Needed: 20,000 a year of the link that stops a folding chair's brace. The brace is two links with a knee between them. It locks when the knee has dropped just past the straight line, and must go no further.

Positions are for the locked brace. Datum: midway between its end rivets, at x ±98; y up; z 0 is this link's face towards the other link, z positive towards this link's own leg.

- Own leg rivet, 6 mm: x −98, y 0.
- Knee rivet, 5 mm: x 0, y −2.5. Both must turn freely.
- Other link: 3 mm thick, from z −2 to −5. Its top edge has a notch with its floor at y 7, flat from x 14.8 to 27.2.
- Own leg's face: z 4.6.
- Load: 1,100 N of compression along the brace.
- Indoors, with occasional spills.

The stop can be part of the link itself: a tab that bends over the other link and lands in its notch. It is 10 mm wide, from x 16 to 26, so it stays on the notch's flat floor. It reaches 6 mm from the plate, 1 mm past the far face of the other link.

The knee sits 2.5 mm off the line of thrust, so the tab carries 1,100 x 2.5 / 21 = 131 N. About 5 mm out from the plate's middle, that bends a 10 x 3 mm section to some 44 MPa, which is light work for S355.

The bend's inside radius is 2.4 mm, 0.8 of the thickness. A 3 mm relief slot beside the tab runs below the start of the bend, so the bend doesn't tear into the plate.

The body is 20 x 3 mm with a 1 mm rib towards the leg, which it clears by 0.6 mm. The link is made in a progressive die and zinc plated.

The part in FreeCAD (millimetres):

```python
"""Front stop link."""

from math import cos, radians, sin, tan
import FreeCAD as App
import Part
from FreeCAD import Vector

LEG_ANGLE = 57
BRACE_AT = 180
RIVET_HOLE = 6.2
KNEE_HOLE = 5.2
KNEE_DROP = 2.5  # the knee locks this far past centre
LINK_W = 20
LINK_END = 11
LINK_R = 1.5
LINK_T = 3  # a brace is a strut that carries up to 1100 N
RIB_AT, RIB_L, RIB_W, RIB_H = 50, 54, 4, 1
NOTCH_FROM, NOTCH_TO, NOTCH_RUN = 12, 30, 2
TAB_FROM, TAB_TO = 16, 26
TAB_REACH, TAB_R, RELIEF = 6, 2.4, 3

Z = Vector(0, 0, 1)


def cosd(a):
    return cos(radians(a))


BRACE_X = BRACE_AT * cosd(LEG_ANGLE)
TAB_ROOT = LINK_W / 2 - LINK_T - TAB_R  # where the tab's bend begins


def outline(corners):
    """A face from its corners: x, y and radius."""
    points = [Vector(x, y, 0) for x, y, radius in corners]
    bends = []
    for i, (x, y, radius) in enumerate(corners):
        point = points[i]
        back = (points[i - 1] - point).normalize()
        ahead = (points[(i + 1) % len(points)] - point).normalize()
        half = back.getAngle(ahead) / 2
        start = point + back * (radius / tan(half))
        middle = point + (back + ahead).normalize() * (radius / sin(half) - radius)
        end = point + ahead * (radius / tan(half))
        bends.append((start, middle, end, radius))
    edges = []
    for i, (start, middle, end, radius) in enumerate(bends):
        if radius:
            edges.append(Part.Arc(start, middle, end).toShape())
        following = bends[(i + 1) % len(bends)][0]
        edges.append(Part.LineSegment(end, following).toShape())
    return Part.Face(Part.Wire(edges))


def link_corners(nose):
    """A link's plate: the knee is near the origin, the leg's rivet toward -x; nose: the corners past the notch."""
    end, edge = -BRACE_X - LINK_END, LINK_W / 2
    return [(-NOTCH_FROM, edge, LINK_R), (-NOTCH_FROM - NOTCH_RUN, edge - LINK_T, LINK_R), (NOTCH_RUN - NOTCH_TO, edge - LINK_T, LINK_R),
            (-NOTCH_TO, edge, LINK_R), (end, edge, edge - 0.1), (end, -edge, edge - 0.1), *nose]


def stop_corners(tab_end):
    """tab_end: how far the tab runs along y, flat."""
    back, floor, r = TAB_FROM - RELIEF, TAB_ROOT - RELIEF, RELIEF / 2 - 0.1
    return link_corners([(TAB_TO, -LINK_W / 2, LINK_R), (TAB_TO, tab_end, 0), (TAB_FROM, tab_end, 0), (TAB_FROM, floor, r), (back, floor, r), (back, LINK_W / 2, LINK_R)])


def make_rib():
    """A straight bar with a half cone at each end, all sloped at 45 degrees."""
    top = RIB_W / 2
    foot = top + RIB_H
    run = RIB_L - RIB_W
    x = -RIB_AT - run / 2
    section = Part.makePolygon([
        Vector(x, -foot, 0), Vector(x, foot, 0), Vector(x, top, RIB_H), Vector(x, -top, RIB_H), Vector(x, -foot, 0),
    ])
    bar = Part.Face(section).extrude(Vector(run, 0, 0))
    left = Part.makeCone(foot, top, RIB_H, Vector(x, 0, 0), Z, 180).rotated(Vector(x, 0, 0), Z, 90)
    right = left.rotated(Vector(-RIB_AT, 0, 0), Z, 180)
    return bar.multiFuse([left, right]).removeSplitter()


def make_link(corners):
    """Plate, rib and holes; the rib stands toward the leg, clear of the other link."""
    rib = make_rib()
    plate = outline(corners).extrude(Vector(0, 0, LINK_T))
    rivet_hole = Part.makeCylinder(RIVET_HOLE / 2, LINK_T + 2, Vector(-BRACE_X, 0, -1))
    knee_hole = Part.makeCylinder(KNEE_HOLE / 2, LINK_T + 2, Vector(0, -KNEE_DROP, -1))
    return plate.fuse(rib.translated(Vector(0, 0, LINK_T))).cut(rib).cut(rivet_hole).cut(knee_hole)


def tab_point(y, z):
    return Vector(TAB_FROM, TAB_ROOT + y, z)


# The tab's section, from the root of its bend down to its tip
outer = TAB_R + LINK_T
section = Part.Wire([
    Part.Arc(tab_point(0, LINK_T), tab_point(outer * cosd(45), outer * cosd(45) - TAB_R), tab_point(outer, -TAB_R)).toShape(),
    Part.LineSegment(tab_point(outer, -TAB_R), tab_point(outer, -TAB_REACH)).toShape(),
    Part.LineSegment(tab_point(outer, -TAB_REACH), tab_point(TAB_R, -TAB_REACH)).toShape(),
    Part.LineSegment(tab_point(TAB_R, -TAB_REACH), tab_point(TAB_R, -TAB_R)).toShape(),
    Part.Arc(tab_point(TAB_R, -TAB_R), tab_point(TAB_R * cosd(45), TAB_R * cosd(45) - TAB_R), tab_point(0, 0)).toShape(),
    Part.LineSegment(tab_point(0, 0), tab_point(0, LINK_T)).toShape(),
])
tab = Part.Face(section).extrude(Vector(TAB_TO - TAB_FROM, 0, 0))

result = make_link(stop_corners(TAB_ROOT)).fuse(tab).removeSplitter()
Part.show(result)
```
